Upper frame plate of a drone, 60 a year. Datum: body centre; x right, y aft, mm.

Below it: six arm blocks on R186, every 60° from +x, with M3 holes ±8 radially and ±12.5 across; two spars, M3 at x ±66, y −87.2 and 109.2. M4 leg bolts pass at (±111.8, −86.7), (±136.8, −87.7), (±111.8, 108.7), (±136.8, 109.7). The hull's rim hides (±107.8, −161.8) from a driver.

On it: chocks at y −150 and 130, with 3.8 pegs at x ±47, y ±7 from each, and 26 long lips at x ±58.5 to 62, with a 1.2 strap outside; cylinder keys 14 x 8 at (±18, 150); M3 fixings at x ±169 and ±189, y −57 and 107, and at x ±140, y 121 and 147.

Reach from above: boards (±70, y −58 to 89), sockets (±54, y −124 to −97; ±40, to −133).

Each arm: 32.5 N m; lower plate 33.5 below.

This plate is one skin of a sandwich. Each arm's 32.5 N m becomes 32.5 / 0.0335 = 970 N in the plate's own plane, so a thin flat sheet is enough. It is 1.5 mm 6061-T6, laser cut, which makes every hole and window in one pass.

- **Screws.** The front blocks have three screws each, because the fourth can't be reached. Each then presses 323 N on 3 x 1.5 mm: 72 MPa.
- **Windows.** The middle one, 162 x 172 mm, opens the boards to hand and plug. A stepped one in front clears the sockets. Smaller ones lighten the flanks, and strips remain along the lines of blocks and spars.
- **Cylinder.** Slots 7.1 x 30 mm take each chock's lip and its strap. The keys' slots have 0.3 mm of play all round.
- **Threads.** The sheet is too thin to tap, so the twelve M3 fixings on top get clinch nuts in 4.2 mm holes.

CAD program (build123d, mm):

```python
"""Deck. The power board and the autopilot are reached through its middle window, and the control board's sockets through the front one."""

import math
from build123d import *

SIDES = (1, -1)
BEARINGS = (240, 180, 120, 60, 0, 300)  # rotors 1 to 6; the odd ones turn anticlockwise
HULL_WALL = 1.5
BAY_Y = 25
GLUE = 0.1  # play in a bonded seat
TRACK = 676
GEAR_Y = 11
SKID_Z = 7.5
LEG_SPAN = 266
LEG_LEAN = 7
LEG_START, LEG_FOOT, LEG_R, LEG_SWEEP, LEG_HEAD = 9, 18.5, 260, 72, 50
FRAME_Z = 319  # the keel plate's underside
LEG_BOSS_H = HULL_WALL + 1
PAD_Z = FRAME_Z - LEG_BOSS_H
LEG_BOLTS = (1, 26)
FRAME_T, FRAME_GAP = 1.5, 32  # keel plate and deck, with the arm blocks and leg spars between them
FRAME_TOP = FRAME_Z + FRAME_T
DECK_Z = FRAME_TOP + FRAME_GAP
DECK_TOP = DECK_Z + FRAME_T
BLOCK_R = 186
BLOCK = (24, 31)
BLOCK_SCREWS = (16, 25)
FRAME_REACH = BLOCK_R + BLOCK[0] // 2
DECK_OUTLINE = [(81, -182), (115, -163), (108, -120), (143, -97), (FRAME_REACH, -68), (FRAME_REACH, 118), (152, 155), (115, 163), (83, 181), (58, 161)]
DECK_WINDOWS = [(0, 7, 162, 172), (85, -112, 20, 32), (88, 130, 22, 18), (0, -111, 124, 34), (0, -124, 92, 24), (0, -134, 60, 30), (0, 128, 60, 22), (132, -46, 54, 40), (132, 57, 56, 68), (132, -1, 54, 30)]
SPAR_SCREW_X = 66
CHOCK_YS = (-150, 130)
CHOCK_L = 26
CHOCK_PEGS = [(47, -7), (47, 7)]
PEG_D = 4
STRAP_X = 62
STRAP_LIP = 3.5
SHOE_Y = 150
SHOE_KEY = (14, 8, 5)
SHOE_KEY_X = 18
SHOE_PLAY = 0.3
STACK = (88, 148, 140)
STACK_X = 135
STACK_Z = DECK_TOP + STACK[2] / 2
SHROUD_FEET = [(x, s * 82) for x in (34, 54) for s in SIDES]
VALVE_SCREWS = 26
INLET_VALVE_AT = (0, -305, 334)
PURGE_VALVE_AT = (140, 134, DECK_TOP)
CLINCH_3 = 4.2
CLEAR_3, CLEAR_4 = 3.4, 4.5
BLOCKS = [Rot(0, 0, a) * Pos(BLOCK_R, 0, FRAME_TOP) for a in BEARINGS]
FEET = [Pos(s * TRACK / 2, GEAR_Y + e * LEG_SPAN / 2, SKID_Z) * Rot(0, 0, 90 - 90 * s) * Rot(s * e * LEG_LEAN, 0, 0) for s in SIDES for e in SIDES]
SWEEP = math.radians(LEG_SWEEP)
LEG_BEND_END = Vector(-LEG_R * (1 - math.cos(SWEEP)), 0, LEG_START + LEG_FOOT + LEG_R * math.sin(SWEEP))
LEG_HEADING = Vector(-math.sin(SWEEP), 0, math.cos(SWEEP))
LEG_END = LEG_BEND_END + LEG_HEADING * LEG_HEAD  # the origin of its socket's bore
BAYS = [Pos(s * STACK_X, BAY_Y, STACK_Z) * Rot(0, 0, 90 - 90 * s) for s in SIDES]
STRAPS = [Pos(0, y, DECK_TOP) for y in CHOCK_YS]
CHOCKS = [strap * Rot(0, 0, a) for strap in STRAPS for a in (0, 180)]
VALVES = [Pos(INLET_VALVE_AT), *[Pos(s * PURGE_VALVE_AT[0], *PURGE_VALVE_AT[1:]) for s in SIDES]]


def at(place, *point):
    """A point of a placed frame."""
    return (place * Pos(*point)).position


def way(place, *direction):
    """A direction of a placed frame."""
    return at(place, *direction) - place.position


def corners(wide, long):
    return [(x * wide / 2, y * long / 2) for x in SIDES for y in SIDES]


LEG_SOCKETS = [Location(Plane((at(foot, LEG_END).X, at(foot, LEG_END).Y, PAD_Z), (way(foot, LEG_BEND_END - LEG_END).X, way(foot, LEG_BEND_END - LEG_END).Y, 0), (0, 0, 1))) for foot in FEET]
LEG_POSTS = [tuple(at(socket, x, 0, 0))[:2] for socket in LEG_SOCKETS for x in LEG_BOLTS]
SPARS = [Pos(0, at(socket, sum(LEG_BOLTS) / 2, 0, 0).Y, FRAME_TOP) * Rot(0, 0, a) for socket, a in zip(LEG_SOCKETS, (0, 180))]
BLOCK_POSTS = [tuple(at(block, x, y, 0))[:2] for block in BLOCKS for x, y in corners(*BLOCK_SCREWS)]
KEEL_POSTS = BLOCK_POSTS + [(s * SPAR_SCREW_X, spar.position.Y) for spar in SPARS for s in SIDES]
DECK_POSTS = [(x, y) for x, y in KEEL_POSTS if abs(x) < BLOCK_R / 2 + 10 or y > CHOCK_YS[0]]  # none under the hull's rim, where no driver reaches
VALVE_POSTS = [valve * Pos(0, s * VALVE_SCREWS / 2, 0) for valve in VALVES for s in SIDES]
DECK_NUTS = [tuple(at(bay, x, y, 0))[:2] for bay in BAYS for x, y in SHROUD_FEET] + [tuple(post.position)[:2] for post in VALVE_POSTS[2:]]


def frame_plate(half, windows, holes, slots=()):
    with BuildPart() as plate:
        with BuildSketch() as outline:
            Polygon(*half, *[(-x, y) for x, y in half[::-1]], align=None)
            fillet(outline.vertices(), 6)
            for x, y, wide, long in (*windows, *slots):
                with Locations(*{(x, y), (-x, y)}):
                    RectangleRounded(wide, long, min(6, wide / 4, long / 4), mode=Mode.SUBTRACT)
            for places, d in ((LEG_POSTS, CLEAR_4), *holes):
                with Locations(*places):
                    Circle(d / 2, mode=Mode.SUBTRACT)
        extrude(amount=FRAME_T)
    return plate.part


pegs = [tuple(at(chock, x, y, 0))[:2] for chock in CHOCKS for x, y in CHOCK_PEGS]
slots = [*[(STRAP_X, y, 2 * STRAP_LIP + GLUE, CHOCK_L + 4) for y in CHOCK_YS], (SHOE_KEY_X, SHOE_Y, SHOE_KEY[0] + 2 * SHOE_PLAY, SHOE_KEY[1] + 2 * SHOE_PLAY)]

result = frame_plate(DECK_OUTLINE, DECK_WINDOWS, [(DECK_POSTS, CLEAR_3), (DECK_NUTS, CLINCH_3), (pegs, PEG_D)], slots)
```
